- Purpose: holds one geared motor upright on the floor plate of a small robot car that pupils assemble.
- Datum: the plate's top face, midway between its two screw holes; x along the car, z up.
- Plate: 4 mm thick, with two 3.2 mm holes at x = ±7.
- Gearbox: its flat side lies 3 mm outboard of the hole line. Two 3.1 mm holes run through its 18.8 mm thickness at x = 0, z = 3.25 and 20.75.
- The motor's spare shaft end, 5.4 mm in diameter, sticks out inboard at z = 12, 20.5 mm along x from the gearbox holes.
- Free height above the plate: 30 mm.
- Load from the wheel: 214 N mm tipping about x, and 152 N mm about the cross axis.
- Needed: 20,000 a year.

Two hole pairs at right angles, one of them threaded, call for a solid block. Aluminium 6061-T6 flat bar is sawn to length, then drilled and tapped in a jig. The saw and drill leave sharp edges and burrs that can cut pupils' fingers, so the outer edges and the mouths of the gearbox holes are broken by 0.3 mm.

The block is 20 x 6 x 24 mm. Its height is twice the 12 mm axle height, so the gearbox holes lie evenly, each 1.65 mm from the top or bottom face. They are 3.2 mm, for long screws with lock nuts on the inboard face. The 6 mm thickness puts the plate's screws on its centre line, with 1.5 mm of metal beside each thread. At 20 mm long it stays 7.8 mm clear of the spare shaft end.

The bottom threads are M3, 7.5 mm deep; an M3 x 10 screw through the 4 mm plate uses 6 mm. When the wheel tips the block about its inner edge, broken by 0.3 mm, the screws hold at a 2.7 mm lever: 214 / 2.7 / 2 = 40 N each. The cross moment adds about 152 / 16.7 = 9 N to one of them, and the sum is still little for M3.

The part in OpenSCAD (millimetres):

```openscad
// Motor mount.

$fn = 96;
eps = 0.01;

SIDES = [-1, 1]; // lower and upper gearbox hole
M3 = 3;
M3_CLEAR = 3.4;
M3_CLOSE = 3.2;
AXLE_RISE = 12; // above the plate's top face
GEAR_HOLE_PITCH = 17.5;
MOUNT_L = 20;
MOUNT_T = 6;
MOUNT_H = 2 * AXLE_RISE;
MOUNT_TAP_PITCH = 14;
MOUNT_TAP = 7.5;
MOUNT_DRILL = 10;
MOUNT_EDGE = 0.3; // breaks the outer edges and the mouths of the gearbox holes
TAP_DRILL = 2.5;

function drilled_tip(d) = d / 2 / tan(59);

// A blind M3 hole from z = 0 upward, with its countersink and the drill's point.
module tapped_hole(thread, drilled) {
    rotate_extrude()
        polygon([
            [0, -eps],
            [M3_CLEAR / 2, -eps],
            [M3_CLEAR / 2, 0],
            [M3 / 2, (M3_CLEAR - M3) / 2],
            [M3 / 2, thread],
            [TAP_DRILL / 2, thread],
            [TAP_DRILL / 2, drilled],
            [0, drilled + drilled_tip(TAP_DRILL)]
        ]);
}

// A box centred on the origin with all its edges chamfered.
module chamfered_box(l, t, h, c) {
    hull() {
        cube([l, t - 2 * c, h - 2 * c], center = true);
        cube([l - 2 * c, t, h - 2 * c], center = true);
        cube([l - 2 * c, t - 2 * c, h], center = true);
    }
}

// A through hole along y, chamfered at both mouths.
module gearbox_hole() {
    r = M3_CLOSE / 2;
    y = MOUNT_T / 2;
    rotate([90, 0, 0])
        rotate_extrude()
            polygon([
                [0, -y - eps],
                [r + MOUNT_EDGE + eps, -y - eps],
                [r, -y + MOUNT_EDGE],
                [r, y - MOUNT_EDGE],
                [r + MOUNT_EDGE + eps, y + eps],
                [0, y + eps]
            ]);
}

module mount() {
    difference() {
        translate([0, 0, MOUNT_H / 2])
            chamfered_box(MOUNT_L, MOUNT_T, MOUNT_H, MOUNT_EDGE);
        for (k = SIDES)
            translate([0, 0, AXLE_RISE + k * GEAR_HOLE_PITCH / 2])
                gearbox_hole();
        for (x = [-MOUNT_TAP_PITCH / 2, MOUNT_TAP_PITCH / 2])
            translate([x, 0, 0])
                tapped_hole(MOUNT_TAP, MOUNT_DRILL);
    }
}

mount();
```
